The cross bar of a chuck key is what the user's hands turn to tighten a small lathe-type chuck on a milling table.
- It sits in a honed 8.00 mm hole, square through the key's round body, which is 17 mm in diameter. It must stay centred there and neither slide nor turn in use.
- Two hands push in opposite directions, 200 N at each end. Together they must put about 30 N m into the key.
- With the table level, the key's axis is 96.5 mm above the mill's table. The bar must turn full circle there, with at least 20 mm left for fingers.
- It is held in bare or oily hands, gets coolant on it, and is dropped now and then.
- Quantity: 1,000 a year.

Length follows from the torque: 200 N at each end of 145 mm gives 200 × 0.145 = 29 N m, close to the 30 asked. The ends sweep a radius of 72.5 mm, which leaves 24 mm above the mill's table for fingers.

Each side stands 64 mm out of the key's body. There the bar bends under 200 × 64 = 12,800 N mm, or about 250 MPa at 8 mm diameter. C45 steel, turned, hardened and ground, carries that with margin, and its hard ends resist burrs when the key is dropped.

The bar is ground to 8.03 mm, so it presses into the 8.00 mm hole with 0.03 mm of interference. That keeps it centred without a screw or pin that could work loose. Half the bar has to pass through the hole, so its leading end can't carry a knob; it is a plain rod. A 1 mm chamfer at both ends lets either one start in the hole, and leaves no sharp edge for the hand.

The model, in FreeCAD:

```python
"""Key bar."""

import FreeCAD as App
import Part
from FreeCAD import Vector

GRIP = 0.03  # press fits
BAR_D = 8
BAR_L = 145
BAR_EDGE = 1

d = BAR_D + GRIP
length = BAR_L
edge = BAR_EDGE

# Half section as (radius, z), turned about the Z axis
profile = [
    (0, 0),
    (d / 2 - edge, 0),
    (d / 2, edge),
    (d / 2, length - edge),
    (d / 2 - edge, length),
    (0, length),
]
points = [Vector(r, 0, z) for r, z in profile]
section = Part.Face(Part.makePolygon(points + points[:1]))
bar = section.revolve(Vector(0, 0, 0), Vector(0, 0, 1), 360)

result = bar
Part.show(result)
```
